A drone's flight controller and radios stand on a deck plate and need a cover against sun and showers. It comes off often.

- The deck's edge is a circle of 128 mm radius with eight scallops of 48 mm radius, centred 166 mm out, midway between the arms.
- A foam gasket, 6 mm wide, runs 1 mm inside that edge and is 3.4 mm high when squeezed.
- The units lie within 96 mm of the centre and rise 28 mm above the deck; leads loop above them.
- Four sliding keepers, on arms at 90, 135, 270 and 315°, hold the cover down. Each has a pocket 22.8 mm wide, from 127 to 133.4 mm out, with room for 1.5 mm of thickness.
- It should weigh little.
- 50 a year, and the shape may change.

At 50 a year, with changes likely, one form tool and a sheet of ASA make more sense than an injection mould. ASA stands sunlight, and a 1.5 mm wall fits the keepers.

The wall follows the deck's scallops, set back 3.5 mm from its edge, and leans in by 5° so that the shell leaves the tool. Corners of 8 mm and a top edge of 5 mm keep the sheet from thinning sharply. The scallops also stiffen the wall, and the roof is crowned.

At the foot a narrow rim turns outward to 126 mm radius, so the shell meets the gasket within its width all round. Four tabs, 22 mm wide, reach out to 133 mm under the keepers. The router trims rim and tabs, and their inner corners have its 3.2 mm radius.

The dome is 55 mm high, which leaves about 27 mm over the tallest unit for leads. A 2 mm deep inset, 82 mm across, marks the top and will hold a little water.

The model, in build123d:

```python
"""Dome. z = 0 is the underside of its rim, 3.4 mm above the deck when the gasket is squeezed."""

import functools
import math
from build123d import *

ARMS = 8
STEP = 360 / ARMS
KEEPER_ARMS = POST_ARMS = (2, 3, 6, 7)
HUB_R, SCALLOP_R, SCALLOP_AT = 128, 48, 166
DOME_WALL = 1.5
DOME_BACK = 3.5
RIM_BACK = 2
DOME_DRAFT, DOME_CROWN_R, DOME_H = 5, 235, 55
DOME_EDGE_R, DOME_CORNER_R = 5, 8
INSET_R, INSET_FLOOR_R, INSET_LAND_R, INSET_DEPTH = 41, 38, 44, 2
TAB_TO = 133
TAB_W = 22
TAB_CORNER = 1.5
ROUTER_R = 3.2
UP = (Align.CENTER, Align.CENTER, Align.MIN)
SIDES = (1, -1)


def turned(angle, x, y):
    c, s = math.cos(math.radians(angle)), math.sin(math.radians(angle))
    return (x * c - y * s, x * s + y * c)


def on_arms(points, arms=range(ARMS)):
    return [turned(STEP * k, x, y) for k in arms for x, y in points]


def scalloped(back):
    """The deck's outline, set back from its edge: a lobe at each arm and a scallop midway between arms."""
    with BuildSketch() as outline:
        Circle(HUB_R - back)
        with PolarLocations(SCALLOP_AT, ARMS, STEP / 2):
            Circle(SCALLOP_R + back, mode=Mode.SUBTRACT)
    return outline.sketch


@functools.cache
def dome_body(wall):
    """The dome's outside, or with a wall the room within it."""
    slope = math.tan(math.radians(DOME_DRAFT))
    centre = DOME_H - math.sqrt(DOME_CROWN_R**2 - INSET_LAND_R**2)
    crown = lambda r: (r, centre + math.sqrt((DOME_CROWN_R - wall) ** 2 - r**2))
    foot, top = HUB_R - DOME_BACK - wall, crown(INSET_LAND_R)[1]
    shoulder = foot
    for _ in range(8):
        shoulder = foot - slope * crown(shoulder)[1]
    with BuildPart() as body:
        with BuildSketch(Plane.XZ):
            with BuildLine():
                Polyline(crown(INSET_LAND_R), (INSET_R + wall / 3, top), (INSET_FLOOR_R + wall / 3, top - INSET_DEPTH), (0, top - INSET_DEPTH), (0, 0), (foot, 0), crown(shoulder))
                ThreePointArc(crown(shoulder), crown(foot * 0.7), crown(INSET_LAND_R))
            make_face()
        revolve(axis=Axis.Z)
        bite = SCALLOP_R + DOME_BACK + wall
        with PolarLocations(SCALLOP_AT, ARMS, STEP / 2):
            Cone(bite, bite + slope * DOME_H, DOME_H, align=UP, mode=Mode.SUBTRACT)
        upright = [e for e in body.edges() if e.bounding_box().min.Z < 0.01 < e.bounding_box().max.Z - 1 and abs(e.center().Y) > 1]
        fillet(upright, DOME_CORNER_R - wall)
        fillet([e for e in body.edges() if e.bounding_box().min.Z > 1 and e.bounding_box().max.Z < DOME_H * 0.8], DOME_EDGE_R - wall)
    return body.part


def dome_rim():
    with BuildSketch() as rim:
        add(scalloped(RIM_BACK))
        with Locations(*[Rot(0, 0, STEP * k) * Pos(TAB_TO - TAB_W / 2, 0) for k in KEEPER_ARMS]):
            RectangleRounded(TAB_W, TAB_W, TAB_CORNER)
        roots = on_arms([(math.sqrt((HUB_R - RIM_BACK) ** 2 - TAB_W**2 / 4), s * TAB_W / 2) for s in SIDES], KEEPER_ARMS)
        fillet([v for v in rim.vertices() if any(math.dist((v.X, v.Y), root) < 0.1 for root in roots)], ROUTER_R)
    return rim.sketch


with BuildPart() as dome:
    add(dome_body(0))
    extrude(dome_rim(), DOME_WALL)
    add(dome_body(DOME_WALL), mode=Mode.SUBTRACT)

result = dome.part
```
